A small indoor robot of about 50 kg drives on two wheels, and this part joins each tyre to its axle. Measured from the axle's shoulder, which is 15.8 mm across, the axle is 11.98 mm in diameter, ends after 26 mm and is to have a 3.98 mm cross hole at 20 mm, which is not drilled yet. The urethane tyre has a bore of 84 mm, is 26 mm wide and 100 mm outside. The wheel carries about 150 N, or 200 N with the robot's arms stretched forward, and passes 4 N m, at times 8 N m in either direction, on dry floors and turf. Two are needed a year.

The hub has to centre the tyre and pass a reversing 8 N m without working loose. I turn it from 6061, 84 mm across and 26 mm wide, so it fills the tyre, which is glued on. The 12 mm bore slides on the axle with 0.02 mm of play and has a lead-in at the shoulder end.

A 4 × 24 mm dowel pressed through hub and axle takes the torque. Across the 12 mm axle that is 8000 / 12 = 667 N on each shear face, or 53 MPa. The pressed hole is only as long as the dowel. From there to the rim it opens to 5.2 mm, so the dowel drops in freely and is pressed just where it works. Finished apart, the holes in hub and axle would not line up closely enough for a pressed dowel. Both are therefore drilled 3.8 mm and reamed to 3.98 mm in one pass, with the hub held against the axle's shoulder, and the two stay a pair.

Four 23 mm holes on a 52 mm circle take 117 g out of each hub. They lie at 45° to the dowel, which leaves 4.3 mm of metal beside its way in, 8.5 mm round the bore and 4.5 mm under the tyre. The program sets them at the hub's own height, z = 139 mm: from z = 0 they would reach 122 mm each way and miss the hub, which lies from z = 139 to 165 mm.

The part in FreeCAD (millimetres):

```python
"""Wheel hub. z runs outward along the axle from the middle of the robot; the axle's shoulder is at z = 139."""

import math
import FreeCAD as App
import Part
from FreeCAD import Vector

LEAD_IN = 0.5
WHEEL_Y = 152
WHEEL_W = 26
RIM_D = 84
AXLE_D, AXLE_PIN, PIN_WAY = 12, 3.98, 5.2  # the cross pin's hole is reamed 0.02 under, through hub and axle in one pass
X, Z = Vector(1, 0, 0), Vector(0, 0, 1)
SIDES = (-1, 1)


def polar(r, angle):
    return r * math.cos(math.radians(angle)), r * math.sin(math.radians(angle))


def circle_of(d, count):
    return [polar(d / 2, 180 / count + 360 * k / count) for k in range(count)]


HUB_IN, HUB_OUT, HUB_BOSS = WHEEL_Y - WHEEL_W / 2, WHEEL_Y + WHEEL_W / 2, 24
AXLE_PIN_Z = HUB_OUT - 6

hub = Part.makeCylinder(RIM_D / 2, WHEEL_W, Z * HUB_IN)
hub = hub.cut(Part.makeCylinder(AXLE_D / 2, WHEEL_W + 2, Z * (HUB_IN - 1)))

# both edges of the rim, and the bore's inner edge
lead_ins = [
    e for e in hub.Edges
    if isinstance(e.Curve, Part.Circle)
    and (e.Curve.Radius > AXLE_D or e.CenterOfMass.z < WHEEL_Y)
]
hub = hub.makeChamfer(LEAD_IN, lead_ins)

# take out weight
for x, y in circle_of(52, 4):
    hub = hub.cut(Part.makeCylinder(23 / 2, WHEEL_W + 2, Vector(x, y, HUB_IN - 1)))

pin_centre = Z * AXLE_PIN_Z
hub = hub.cut(Part.makeCylinder(AXLE_PIN / 2, HUB_BOSS, pin_centre - X * (HUB_BOSS / 2), X))

# the way in for the cross pin
for k in SIDES:
    out = X * k
    tip = Part.makeCone(0, PIN_WAY / 2, 0.3 * PIN_WAY, pin_centre + out * (HUB_BOSS / 2 - 0.3 * PIN_WAY), out)
    way = Part.makeCylinder(PIN_WAY / 2, RIM_D - HUB_BOSS / 2, pin_centre + out * (HUB_BOSS / 2), out)
    hub = hub.cut(way.fuse(tip))

result = hub
Part.show(result)
```
